Inside the robot's trunk, two computers must sit above a battery that people pull out many times a day. Design the shelf between them; it also catches the battery's latch. Zero is the battery's top face on the trunk's centre line, X forward, Z up.

The side plates' inner faces are at Y ±93, with M4 screws at X -44 and 20, Z 4.5. The front bulkhead is at X 46, with M3 screws at Y ±30, Z 4.5. The computers' feet stand at Z 10.5, centred on X -10, Y ±46, each with M3 threads in an 84 x 66 mm pattern, the long way fore and aft. With their coolers they weigh 1.2 kg together.

The latch is 32 mm wide and central. It springs up to Z 2 and must hook on a face at X -58 that looks forward. The battery weighs 2.7 kg; hold it against a 10 g jolt, 265 N. Quantity: 200 a year.

Screws come in from the edges, but the computers load the middle only lightly. So I want a deep rim and a thin top. I mill the shelf from 10 mm 6061, with its underside 0.5 mm above the battery, and pocket it 7 mm deep from below. That leaves a 3 mm web.

The rim is 9 mm wide at the sides and front, enough for the M4 and M3 threads. At the back it is a rail 4 mm thick, whose front face lies at X -58: the latch snaps up against it, so no separate catch is needed. The barb bears near the rail's lower edge, about 6 mm below the web. At 265 N that is 1.7 N m over the latch's 32 mm, about 20 MPa in the rail. The 3 mm web in front of it is worse off: the pull lies 7.75 mm below its middle, which makes 2.1 N m. Two of the computers' 3.4 mm screw holes, at X -52, Y ±13, leave 25.2 mm of the same width, so that is about 54 MPa, plus 3.5 MPa of tension. 6061-T6 yields at 240 MPa, so both hold.

The computers are screwed down from below through eight holes in the web. A 64 x 48 mm window under each one takes out weight inside its screw pattern.

The model, in CadQuery:

```python
"""Trunk shelf. Z is the height above the floor with the robot standing straight; the battery's top face, the brief's zero, lies at Z 762."""

import cadquery as cq

SHOULDER_Y = 101
PITCH = {2.5: 0.45, 3: 0.5, 4: 0.7, 5: 0.8}
CORE = {2.5: 2.05, 3: 2.5, 4: 3.3, 5: 4.2}
CLEAR = {2.5: 2.9, 3: 3.4, 4: 4.5, 5: 5.5}
SMALL_SHOULDER = 8
PANEL_BACK, PANEL_FRONT = -62, 34
DECK_FRONT, DECK_HALF = 46, SHOULDER_Y - SMALL_SHOULDER
SHELF_Z = 762.5
SHELF_THICK = 10
SHELF_RAIL = 4
BULKHEAD_SCREWS = 30
COMPUTER_X, COMPUTER_Y = -10, 46
COMPUTER_SCREWS = (84, 66)


def slab(x0, x1, y0, y1, r, height):
    """A block on the shelf's underside plane by its sides, with round corners."""
    return (
        cq.Workplane("XY", origin=(x0, y0, SHELF_Z))
        .rect(x1 - x0, y1 - y0, centered=False)
        .extrude(height)
        .edges("|Z")
        .fillet(r)
    )


SHELF_SCREW_Z = SHELF_Z + 4


def deck_outline():
    half, front = DECK_HALF, DECK_FRONT
    return [(PANEL_BACK, -half), (PANEL_FRONT, -half), (front, 12 - half), (front, half - 12), (PANEL_FRONT, half), (PANEL_BACK, half)]


part = cq.Workplane("XY", origin=(0, 0, SHELF_Z)).polyline(deck_outline()).close().extrude(SHELF_THICK)
part = part.cut(slab(PANEL_BACK + SHELF_RAIL, DECK_FRONT - 9, 9 - DECK_HALF, DECK_HALF - 9, 6.5, SHELF_THICK - 3))

for k in (1, -1):
    # Clearance holes for the computer's screws, and the window under it
    computer_screws = (
        cq.Workplane("XY", origin=(COMPUTER_X, k * COMPUTER_Y, SHELF_Z))
        .rect(*COMPUTER_SCREWS, forConstruction=True)
        .vertices()
        .circle(CLEAR[3] / 2)
        .extrude(SHELF_THICK)
    )
    window = slab(COMPUTER_X - 32, COMPUTER_X + 32, k * COMPUTER_Y - 24, k * COMPUTER_Y + 24, 8, SHELF_THICK)
    # Side panel screws, through the rail
    shelf_screws = (
        cq.Workplane("XZ", origin=(0, k * DECK_HALF, SHELF_SCREW_Z))
        .pushPoints([(-44, 0), (20, 0)])
        .circle(4 / 2)
        .extrude(k * 9)
    )
    part = part.cut(computer_screws).cut(window).cut(shelf_screws)

# Tapped holes for the bulkhead's screws
for d, depth in ((3, 6), (CORE[3], 6 + 2 * PITCH[3])):
    part = part.cut(
        cq.Workplane("YZ", origin=(DECK_FRONT, 0, SHELF_SCREW_Z))
        .pushPoints([(BULKHEAD_SCREWS, 0), (-BULKHEAD_SCREWS, 0)])
        .circle(d / 2)
        .extrude(-depth)
    )

result = part
```
